The right front wheel of a robot lawn mower steers on an upright spindle in a two-part pod; this is the upper part. Datum: spindle axis and the seam between the parts; x outward, y rearward, z up.
- Lower part: seam at z 0 outboard of x −76.5, slanting to (−88.5, −12.6), then almost straight down. M4 screws from below at (−63, −37), (−63, 28), (20.5, 28), (−22, −30.5); 3 mm dowels at (−42, −36.5), (−28, 30.5).
- Inboard, it covers the lower part's foot, down to a column's top at z −37.6.
- Flanged bush 15 × 17 × 9, its flange's upper face at z −10.1; side load 2.0 kN. The steering gear on the spindle, 56 mm wide with its top at z −11.1, bears on the flange from below and passes on the wheel's upward load.
- The spindle ends at z 7.4. Its retaining ring must land at z −2.1. An angle sensor sits beside it.
- A 4 mm cable passes from the spindle's end into the pod.
- Steering motor up to z 16.1.
- Hose jets; a cap on foam tape covers the top, and a bead of liquid gasket closes the seam and runs on round the foot.

A bush load of 2.0 kN and a seat that must line up with the lower part call for metal. I die-cast the part in A380 with 2.5 mm walls, then bore the bush seat, drill the dowel holes and tap the screw holes. Paint protects it.

The bush sits in a 24 mm boss, which leaves 3.5 mm round the 17 mm bore. On 15 × 8 mm the load presses with about 17 MPa. Two dowel holes keep the bore in line with the lower part, since screws in clearance holes wouldn't.

Above the bush a well, 36 mm wide, opens upward. Its floor at z −2.1 catches the retaining ring, and it leaves room for the sensor and for pliers during assembly. A hole of about 15 mm beside it lets the cable into the pod. The flat top at z 19.4 clears the motor and carries the cap. Inboard, the wall runs down as a skirt and stops 0.3 mm above the column.

The well hangs from the top, so 2.0 kN acts 24 mm below the 2.5 mm plate. Alone, the plate would bend with 48 N·m, to roughly 200–300 MPa beside the well, where A380 yields at about 160 MPa. Three ribs, 3.5 mm thick and 16 mm deep, therefore join the well to the outboard, front and rear walls under the top; the hardest-worked rib sees about 130 MPa. They end 0.9 mm above the seam, which keeps them off the lower part's rim.

CAD program (CadQuery, mm):

```python
"""Right pod top, in its place on the mower: the spindle axis stands at x -198, y 4, the seam lies at z 220.6, and outward is -x.

The left one is built first, then mirrored.
"""

import math
import cadquery as cq

WALL = 2.5
SHUT_OFF = 3.2  # degrees; the joint's inboard edge leans by this
GAP = 0.4
KINGPIN_X = 198
KINGPIN_Y = 4
POD_TOP_PLAN = [(92, -54, 14), (233, -31.7, 30), (233, 46, 12), (92, 46, 10)]
POD_Z = 183
POD_SEAM = 220.6
POD_TOP = 240
POD_CORNER = [(109.5, 208), (121.5, POD_SEAM)]
POD_PANEL = (-34, 32, 210, 229.5, 4)  # y from and to, z from and to, corner radius
POD_PANEL_X = 92.8
POD_TOWERS = [(135, -33), (135, 32), (218.5, 32), (176, -26.5)]
POD_DOWELS = [(156, -32.5), (170, 34.5)]
POD_WINDOW = (KINGPIN_X - 16, KINGPIN_Y + 15)  # the front motor's cable enters the pod here
GEAR_Z = 203.5
GEAR_T = 6
GEAR_TOP = GEAR_Z + GEAR_T
UPPER_BUSH = (15, 17, 9, 23, 1)  # flanged bush ISO 3547; the gear bears on its flange
UPPER_BUSH_Z, POD_WELL_Z = GEAR_TOP + UPPER_BUSH[4], GEAR_TOP + UPPER_BUSH[2]
POD_WELL = 36
POD_RIB_T, POD_RIB_H = 3.5, 16  # the ribs that carry the bush's side load from the well to the walls: thickness at the lower edge, and depth under the top
KINGPIN = [(KINGPIN_X, KINGPIN_Y)]


def lean(height, angle):
    """How far a drafted wall moves over that height."""
    return abs(height) * math.tan(math.radians(angle))


def outline(points, level, inset=0):
    """A convex, counterclockwise outline with rounded corners, its edges moved in by inset."""
    flat = [cq.Vector(x, y, level) for x, y, _ in points]
    corners = []
    for k, p in enumerate(flat):
        a = (p - flat[k - 1]).normalized()
        b = (flat[(k + 1) % len(flat)] - p).normalized()
        turn = a.getAngle(b)
        p = p + cq.Vector(-a.y - b.y, a.x + b.x, 0) * (inset / (1 + a.dot(b)))
        r = points[k][2] - inset
        reach = r * math.tan(turn / 2)
        middle = p + (b - a).normalized() * (r / math.cos(turn / 2) - r)
        corners.append((p - a * reach, middle, p + b * reach))
    edges = []
    for c, following in zip(corners, corners[1:] + corners[:1]):
        edges.append(cq.Edge.makeThreePointArc(*c))
        edges.append(cq.Edge.makeLine(c[2], following[0]))
    return cq.Wire.assembleEdges(edges)


def posts(points, d, tip, root, angle):
    """Bosses or pins of diameter d at the tip, thicker toward the root."""
    cone = cq.Solid.makeCone(d / 2, d / 2 + lean(root - tip, angle), root - tip, cq.Vector(0, 0, tip))
    return cq.Workplane("XY").pushPoints(points).eachpoint(lambda loc: cone.moved(loc))


def rods(points, d, a, b):
    return cq.Workplane("XY", origin=(0, 0, a)).pushPoints(points).circle(d / 2).extrude(b - a)


def rib(x, y, length, width):
    """A rib centred on x, y, thicker toward the top."""
    foot = POD_TOP - WALL - POD_RIB_H
    grow = 2 * lean(POD_TOP - foot, 1.2)
    return (
        cq.Workplane("XY", origin=(x, y, foot))
        .rect(length, width)
        .workplane(offset=POD_TOP - foot)
        .rect(length + grow, width + grow)
        .loft(ruled=True)
    )


def pod_top_body(d):
    shell = cq.Solid.makeLoft(
        [
            outline(POD_TOP_PLAN, POD_Z - 8, d - lean(45, 1)),
            outline(POD_TOP_PLAN, POD_TOP - d, d + lean(20, 1)),
        ],
        True,
    )
    # the 45 degree bevel along the inboard top edge
    bevel = (
        cq.Workplane("XZ")
        .polyline([(80, 150), (80, 220), (110, 250), (260, 250), (260, 150)])
        .close()
        .extrude(600, both=True)
        .translate((0, 0, -d * math.sqrt(2)))
    )
    return (
        cq.Workplane(obj=shell)
        .intersect(bevel)
        .cut(posts(KINGPIN, POD_WELL + 2 * d, POD_WELL_Z - d, 250, 1.2))
    )


def make_left_pod_top():
    # the hollow, less the ribs
    room = (
        pod_top_body(WALL)
        .cut(rib(KINGPIN_X, 0, POD_RIB_T, 120))
        .cut(rib((KINGPIN_X + 250) / 2, KINGPIN_Y, 250 - KINGPIN_X, POD_RIB_T))
    )
    inboard = cq.Workplane("XY").box(50, 140, POD_Z + 0.3 - 160, centered=False).translate((80, -70, 160))
    split = (
        cq.Workplane("XZ")
        .polyline(
            [
                (POD_CORNER[0][0] - lean(40, SHUT_OFF) - GAP, 168),
                (POD_CORNER[0][0] - GAP, POD_CORNER[0][1]),
                POD_CORNER[1],
                (260, POD_SEAM),
                (260, 168),
            ]
        )
        .close()
        .extrude(600, both=True)
        .cut(rods(KINGPIN, POD_WELL + 10, 200, 230))
    )
    top = pod_top_body(0).cut(room).cut(inboard).cut(split)

    top = (
        top.union(posts(KINGPIN, UPPER_BUSH[3] + 1, UPPER_BUSH_Z, POD_WELL_Z - 1, 2))
        .union(posts(POD_TOWERS, 7.4, POD_SEAM, POD_TOP - 1, 1.2))
        .union(posts(POD_DOWELS, 6, POD_SEAM, POD_TOP - 1, 1.2))
    )

    r, foot = UPPER_BUSH[1] / 2, UPPER_BUSH_Z
    seat = (
        cq.Workplane("XZ")
        .polyline([(0, foot), (r + 0.5, foot), (r, foot + 0.5), (r, POD_WELL_Z), (0, POD_WELL_Z)])
        .close()
        .revolve(360, (0, 0, 0), (0, 1, 0))
        .translate((KINGPIN_X, KINGPIN_Y, 0))
    )

    y0, y1, z0, z1, corner = POD_PANEL
    inset = lean(2, 20)
    wide = cq.Sketch().rect(y1 - y0, z1 - z0).vertices().fillet(corner)
    narrow = cq.Sketch().rect(y1 - y0 - 2 * inset, z1 - z0 - 2 * inset).vertices().fillet(corner - inset)
    panel = (
        cq.Workplane("YZ", origin=(POD_PANEL_X - 2, (y0 + y1) / 2, (z0 + z1) / 2))
        .placeSketch(wide, narrow.moved(cq.Location(cq.Vector(0, 0, 2))))
        .loft(ruled=True)
    )

    return (
        top.cut(seat)
        .cut(posts([POD_WINDOW], 15, 227, 250, 3))
        .cut(panel)
        .cut(rods(POD_TOWERS, 4, POD_SEAM, POD_SEAM + 11))
        .cut(rods(POD_DOWELS, 3.03, POD_SEAM, POD_SEAM + 6))
    )


result = make_left_pod_top().mirror("YZ")
```
